On each side of a six-wheeled toy robot this gear turns the middle wheel's axle and passes drive on to an idler. Distances run along the axle from the middle of the mesh, outboard positive.
- Two nylon pinions, 18 teeth, module 0.5, 20°, lie 15.5 mm away, one on each side.
- Steel axle, 3.0 mm, knurled from -2.3 mm up to a collar face at 4.1 mm. The gear goes on from the inboard end.
- Rims of other gears pass 4.0 mm from the axis, between -5.0 and -3.4 mm, and on one side of the robot between 2.4 and 4.0 mm.
- 75 mN m when the wheel is held; 170 rpm; greased.
- Yearly need: 60,000.

Centres of 15.5 mm with 18-tooth pinions call for 44 teeth. I mould the gear in acetal to run against the nylon. The teeth are 1.8 mm wide: 75 mN m at an 11 mm radius is 6.8 N, about 19 MPa at the root by the Lewis formula.

A gear that thin would wobble on its axle, so it has a hub that fills the whole knurled length, 6.4 mm, and stops against the collar. The hub is 6 mm across, which leaves 1 mm to the passing rims and 1.5 mm of wall round the bore. The bore is 2.97 mm, 1% under the knurl, whose crests bite in and carry the torque. It runs straight through, so the gear can be pressed on from the inboard end. The outboard face has six shallow dimples.

The part in FreeCAD (millimetres):

```python
"""Green gear."""

import math

import FreeCAD as App
import Part
from FreeCAD import Vector

DRAFT = 1
LEAD_IN = 0.3
FLOAT = 0.2  # at each end of a gear
MODULE, PRESSURE, BACKLASH = 0.5, 20, 0.08
WHEEL_TEETH = 44
AXLE_FACE = 1.8
AXLE_BORE = 2.97  # 1% under the knurled seat; the knurl's crests carry the torque
GREEN_HUB_D = 6
DIMPLES, DIMPLE_D, DIMPLE_CIRCLE_R, DIMPLE_DEPTH = 6, 2.6, 6.3, 0.3
COLLAR = 0.9
OUTER_Z = 32.4
MESH_Z = 27.2  # the plane in which the 44-tooth axle gears meet the blue pinions
GREEN_HUB_Z = 24.9


def polar(r, angle, z=0):
    return Vector(r * math.cos(math.radians(angle)), r * math.sin(math.radians(angle)), z)


def teeth(count):
    """Involute outline with a tooth on +x."""
    pitch_r = MODULE * count / 2
    base_r = pitch_r * math.cos(math.radians(PRESSURE))
    root_r = pitch_r - 1.25 * MODULE
    tip_r = pitch_r + MODULE
    thickness = MODULE * math.pi / 2 - BACKLASH / 2

    def involute(r):
        roll = math.acos(min(base_r / r, 1))
        return math.tan(roll) - roll

    def half(r):
        return math.degrees(thickness / (2 * pitch_r) + involute(pitch_r) - involute(r))

    flank = [root_r, (root_r + tip_r) / 2, tip_r]
    edges = []
    for k in range(count):
        at = 360 * k / count
        rising = [polar(r, at - half(r)) for r in flank]
        falling = [polar(r, at + half(r)) for r in reversed(flank)]
        next_root = polar(root_r, at + 360 / count - half(root_r))
        edges += [
            Part.Arc(*rising).toShape(),
            Part.LineSegment(rising[-1], falling[0]).toShape(),
            Part.Arc(*falling).toShape(),
            Part.LineSegment(falling[-1], next_root).toShape(),
        ]
    return Part.Face(Part.Wire(edges))


def bore(d, mouth, end, lead=LEAD_IN):
    """The room of a hole down along z, with a lead-in at its mouth."""
    hole = Part.makeCylinder(d / 2, mouth - lead - end, Vector(0, 0, end))
    return hole.fuse(Part.makeCone(d / 2, d / 2 + lead, lead, Vector(0, 0, mouth - lead)))


def boss(d, start, end):
    """A drafted boss along z."""
    height = abs(end - start)
    end_r = d / 2 - height * math.tan(math.radians(DRAFT))
    return Part.makeCone(d / 2, end_r, height, Vector(0, 0, start), Vector(0, 0, end - start))


def dimples():
    floor = AXLE_FACE / 2 - DIMPLE_DEPTH
    return [
        Part.makeCylinder(DIMPLE_D / 2, DIMPLE_DEPTH, polar(DIMPLE_CIRCLE_R, 360 * k / DIMPLES, floor))
        for k in range(DIMPLES)
    ]


GREEN_HUB = (GREEN_HUB_Z - MESH_Z, OUTER_Z - FLOAT - COLLAR - MESH_Z)


def make_green_gear():
    outline = teeth(WHEEL_TEETH).translated(Vector(0, 0, -AXLE_FACE / 2))
    gear = outline.extrude(Vector(0, 0, AXLE_FACE))
    gear = gear.fuse(boss(GREEN_HUB_D, -AXLE_FACE / 2, GREEN_HUB[0]))
    gear = gear.fuse(boss(GREEN_HUB_D, AXLE_FACE / 2, GREEN_HUB[1]))
    for dimple in dimples():
        gear = gear.cut(dimple)
    gear = gear.cut(bore(AXLE_BORE, GREEN_HUB[1], GREEN_HUB[0]))
    return gear.removeSplitter()


result = make_green_gear()
Part.show(result)
```
